For plain round grinding, the spring-loaded work head of a relief grinder is held on its centre line by a hand screw. This part carries that screw on a fixed post.

Datum: the lower of two M6 threads in the post's flat rear face. x is along the hand screw, toward its knob; y is out from the face; z is up.
- Second M6 thread: z 24. The post's face ends at z 34.
- Hand screw: M8x1.25, axis at y 29, z 86. Its point must rest on the head at x -50 when its shoulder, 58 mm behind the point, is tight.
- A sliding block passes over at z 98.
- Beneath that block, moving parts keep to x below -15 or to y below 6. The latter stay behind the plane of the post's face, except above z 87 or beyond x 20.
- Load along the screw: 430 N toward +x, from the spring and the grinding force.
- The head's position depends on this part. Dry, abrasive dust.
- 60 wanted a year.

The shoulder's stop face decides where the head stands, so it has to lie at x 8, 58 mm from the head. I mill the bracket from C45 flat bar, 16 thick from x -8 to 8, so that this face is simply one side of the bar.

The outline is a foot 13 thick on the post and an arm that leans out to the screw. It ends at z 95, 3 mm under the sliding block. The M8 thread runs through the full 16 mm.

Bending is worst at the upper screw hole: 430 x 62 = 26.7 N m on a section modulus of 516 mm³, or 52 MPa. That is low for C45, and the arm stays stiff.

The joint is the tighter case. The moment about the two M6 screws, 24 apart, puts about 1.5 kN of friction load on the upper one. At a friction of 0.15 it needs 10 kN of preload, so the screws should be class 10.9 or better. The bracket is blackened.

The holes alone don't place the stop face well enough. At 6.6 they leave each M6 screw 0.3 mm of play either way, and with the bracket tilted that grows to 0.3 + 0.6 x 62 / 24 = 1.85 mm at the hand screw. So I have the bracket set on the machine, within that play. With its screws just snug it would slip under the head's spring, so first block the head on its centre line, by an indicator. Then run the hand screw in to its shoulder, push the bracket toward the head until the screw's point touches, and tighten both M6 screws fully. Take the block away and read the indicator again. If the head has moved, block it as far to the other side of its centre line and set the bracket once more.

The model, in build123d:

```python
"""Lock-out bracket.

The axes run as in the brief, but the origin is elsewhere: the brief's datum, the lower M6 thread in the post's face, lies at x 108, y 25, z 74.
"""

import math
from dataclasses import dataclass
from functools import cache
from build123d import *

X, Y, Z, ORIGIN = Vector(1, 0, 0), Vector(0, 1, 0), Vector(0, 0, 1), (0, 0, 0)
CUT = Mode.SUBTRACT
TABLE_Z = 1003
LOCK_D = 8
LOCK_STEM = 56
CENTRE_Z = 1190
PAD_X = 58
POST_BACK = 25
HOLD_AT = (PAD_X, 54, -27)
HOLD_BRACKET_XS = (100, 116)


def facing(place, way):
    """A frame at place whose z points along way."""
    way = Vector(way)
    return Plane(origin=place, x_dir=Y if abs(way.X) > 0.5 else X, z_dir=way).location


def figure(plane, outline):
    """A sketch through corners of (u, v), or (u, v, size): a positive size rounds the corner, a negative one chamfers it."""
    with BuildSketch(plane) as section:
        with BuildLine():
            Polyline([p[:2] for p in outline], close=True)
        make_face()
        for u, v, size in (p for p in outline if len(p) == 3 and p[2]):
            corner = section.vertices().sort_by_distance((u, v, 0))[0]
            if size > 0:
                fillet(corner, size)
            else:
                chamfer(corner, -size)
    return section.sketch


def prism(axis, outline, span, mode=Mode.ADD):
    """An outline drawn along an axis; u, v are y, z for X; x, z for Y; x, y for Z."""
    plane, way = {"X": (Plane.YZ, X), "Y": (Plane.XZ, Y), "Z": (Plane.XY, Z)}[axis]
    extrude(figure(Plane(way * span[0], plane.x_dir, plane.z_dir), outline), span[1] - span[0], dir=way, mode=mode)


def turned(profile, at=ORIGIN, way=Z, mode=Mode.ADD, arc=(0, 360)):
    """A closed outline of (r, z) revolved about way."""
    frame = Plane(facing(at, way) * Rot(0, 0, arc[0]))
    revolve(figure(Plane(frame.origin, frame.x_dir, -frame.y_dir), profile), Axis(frame.origin, frame.z_dir), arc[1] - arc[0], mode=mode)


def boss(d, places, way, length, mode=Mode.ADD):
    with Locations(*[facing(p, way) for p in places]):
        Cylinder(d / 2, length, align=(Align.CENTER, Align.CENTER, Align.MIN), mode=mode)


def drill(d, places, way, depth):
    boss(d, places, way, depth, CUT)


def hexagon(flats, place, way, length, mode=Mode.ADD):
    with BuildSketch(Plane(facing(place, way))) as section:
        RegularPolygon(flats / 2, 6, major_radius=False)
    extrude(section.sketch, length, dir=way, mode=mode)


CAP_HEAD = {3: (5.5, 2.5), 4: (7, 3), 5: (8.5, 4), 6: (10, 5), 8: (13, 6), 10: (16, 8)}  # head, key
CLEARANCE = {3: 3.4, 3.5: 4, 4: 4.5, 5: 5.5, 6: 6.6, 8: 9, 10: 11, 12: 13.5}
HEXAGON = {4: (7, 3.2, 2.8), 5: (8, 4.7, 3.5), 6: (10, 5.2, 4), 8: (13, 6.8, 5.3), 10: (16, 8.4, 6.4), 12: (18, 10.8, 7.5), 16: (24, 14.8, 10)}  # flats, nut, head
ROUND_HEAD = {3: (5.6, 2.4), 3.5: (6.6, 2.9), 4: (8, 3.1), 5: (9.5, 2.75), 6: (10.5, 3.3), 8: (14, 4.4)}


@cache
def make_screw(kind, d, length):
    with BuildPart() as screw:
        if kind == "TAPPING":
            turned([(0, 0), (d / 2, 0), (d / 2, 0.8 * d - length), (0.35, -length), (0, -length)])
        else:
            turned([(0, 0), (d / 2, 0), (d / 2, 0.5 - length), (d / 2 - 0.5, -length), (0, -length)])
        if kind == "ISO4762":
            head, key = CAP_HEAD[d]
            turned([(0, 0), (head / 2, 0), (head / 2, 0.9 * d), (0.45 * head, d), (0, d)])
            hexagon(key, (0, 0, d), -Z, 0.55 * d, CUT)
        elif kind == "ISO4017":
            hexagon(HEXAGON[d][0], ORIGIN, Z, HEXAGON[d][2])
        elif kind == "ISO4026":
            hexagon(d / 2, ORIGIN, -Z, 0.5 * d, CUT)
        else:
            head, high = ROUND_HEAD[d]
            rim = (0.15 if kind == "ISO7380" else 0.45) * high
            turned([(0, 0), (head / 2, 0), (head / 2, rim), (0.38 * head, (rim + 2 * high) / 3), (0.22 * head, high), (0, high)])
            hexagon(0.6 * d, (0, 0, high), -Z, 0.6 * high, CUT)
    return screw.part


@dataclass
class Screws:
    """A pattern of like screws: places are under the heads, way is where the shanks point."""
    kind: str
    d: float
    length: float
    places: list
    way: Vector

    def moved(self, frame):
        """The same screws as seen from another frame."""
        return Screws(self.kind, self.d, self.length, [(frame * Pos(p)).position for p in self.places], (frame * Pos(self.way)).position - frame.position)

    @property
    def hole(self):
        return CLEARANCE[self.d]

    @property
    def counterbore(self):
        return math.ceil(CAP_HEAD[self.d][0] + 1)

    @property
    def tips(self):
        return [Vector(p) + self.way * self.length for p in self.places]

    def clear(self, sink=0, depth=None, corner=0):
        drill(self.hole, self.places, self.way, depth or self.length)
        for place in self.places if sink else ():
            turned([(0, 0), (self.counterbore / 2, 0, corner), (self.counterbore / 2, sink), (0, sink)], place, -self.way, CUT)

    def tap(self, beyond=3):
        drill(round(0.77 * self.d, 1) if self.kind == "TAPPING" else self.d, self.places, self.way, self.length + beyond)

    def at(self, frame=Location()):
        return [frame * facing(p, -self.way) * make_screw(self.kind, self.d, self.length) for p in self.places]

    def under(self, frame, grip, piece):
        """A nut or washer on each shank, grip from the head."""
        return [frame * facing(Vector(p) + self.way * grip, self.way) * piece for p in self.places]

    @property
    def name(self):
        return f"{self.kind} {'' if self.kind == 'TAPPING' else 'M'}{self.d:g}x{self.length:g}"


CAP = "ISO4762"
HOLD_SCREWS = Screws(CAP, 6, 25, [(sum(HOLD_BRACKET_XS) / 2, POST_BACK + 13, z) for z in (74, 98)], -Y)
HOLD_AXIS = [Vector(x, HOLD_AT[1], CENTRE_Z - TABLE_Z + HOLD_AT[2]) for x in HOLD_BRACKET_XS]

(_, y, z), foot = HOLD_AXIS[0], HOLD_SCREWS.places[0][1]
with BuildPart() as bracket:
    prism("X", [(POST_BACK, 66), (foot, 66, 2), (foot, 108, 10), (y + 10, z - 10, 10), (y + 10, z + 9, 4), (y - 10, z + 9, 4), (POST_BACK, 125, 10)], HOLD_BRACKET_XS)
    drill(LOCK_D, HOLD_AXIS[:1], X, LOCK_STEM)
    HOLD_SCREWS.clear()  # the play in these holes lets the bracket be set to the head

result = bracket.part
```
